The lifter raises a dead weight in a hardness stand and then sinks clear of it. It slides 17 mm in a Ø19 mm bore, 36 mm deep, from the floor up, its top going from 0.5 mm below the bore's mouth to 16.5 mm above it to carry 10.7 N; a finger 9.2 mm thick with a Ø8 mm tip drives it from a shaft 24.5 mm behind its axis and 16 mm above the floor, the tip's centre on a 19.5 mm radius and its end on 21.8 mm. A return spring, 8.5 mm outside, stands 3.5 mm ahead of the axis with its foot 0.2 mm below the floor, and must measure 32.7 mm when the lifter is down. At the lower stop the finger presses with 810 N above a 10 mm wide slot in the floor; 1,000 a year, greased.

The travel and the two top positions fix the length at 35.5 mm. The diameter is 18.92 mm, 0.08 mm under the bore. The finger's round tip makes a line contact of about 900 MPa at 810 N, which would dent plain free-cutting steel. I turn the lifter from 42CrMo4 bar sold at 30 HRC, so it needs no heat treatment afterwards.

The finger works in a notch open to the rear, 8.3 mm high for the 8 mm tip. Its back wall is 2.3 mm behind the axis, 0.4 mm clear of the finger's end. Below the notch, 3.5 mm of steel bridges the slot in the floor. The spring's bore is Ø9 mm and 32.5 mm deep, which leaves a 3 mm top. Set forward by 3.5 mm, it keeps a 1.3 mm wall to the notch. The top narrows in a curve to a 16.5 mm flat.

The model, in FreeCAD:

```python
"""Lifter."""

import math

import FreeCAD as App
import Part
from FreeCAD import Vector

EDGE = 0.5  # usual chamfer
ARM_H = 40
STROKE = 16.5
LIFTER_BORE, LIFTER_TOP_D, LIFTER_CROWN = 19, 16.5, 10
LIFTER_D = LIFTER_BORE - 0.08
LIFT, LIFTER_FLOOR = 17, -16
LIFTER_Z = LIFTER_FLOOR + LIFT
LIFTER_L = ARM_H / 2 + STROKE - LIFTER_Z
NOTCH_H, NOTCH_FLOOR = 8.3, 2.3
SPRING_Y, SPRING_BORE, SPRING_DEPTH = -3.5, 9, 32.5
FINGER_TIP_D = 8
LAND = LIFT / 2 - FINGER_TIP_D / 2 - LIFTER_Z  # the lifter's thickness under the finger's tip

r, waist = LIFTER_D / 2, LIFTER_L - LIFTER_CROWN

# The crown's arc leaves the cylinder tangentially at the waist
inset = r - LIFTER_TOP_D / 2
crown_r = (LIFTER_CROWN**2 + inset**2) / (2 * inset)
half = math.asin(LIFTER_CROWN / crown_r) / 2
crown = Part.Arc(
    Vector(r, 0, waist),
    Vector(r - crown_r * (1 - math.cos(half)), 0, waist + crown_r * math.sin(half)),
    Vector(LIFTER_TOP_D / 2, 0, LIFTER_L),
)
outline = Part.makePolygon([
    Vector(LIFTER_TOP_D / 2, 0, LIFTER_L),
    Vector(0, 0, LIFTER_L),
    Vector(0, 0, 0),
    Vector(r - EDGE, 0, 0),
    Vector(r, 0, EDGE),
    Vector(r, 0, waist),
])
profile = Part.Face(Part.Wire(outline.Edges + [crown.toShape()]))
lifter = profile.revolve(Vector(0, 0, 0), Vector(0, 0, 1), 360)

notch = Part.makeBox(LIFTER_BORE, r, NOTCH_H, Vector(-LIFTER_BORE / 2, NOTCH_FLOOR, LAND))
spring_hole = Part.makeCylinder(SPRING_BORE / 2, SPRING_DEPTH, Vector(0, SPRING_Y, 0))
lifter = lifter.cut(notch).cut(spring_hole)

result = lifter
Part.show(result)
```
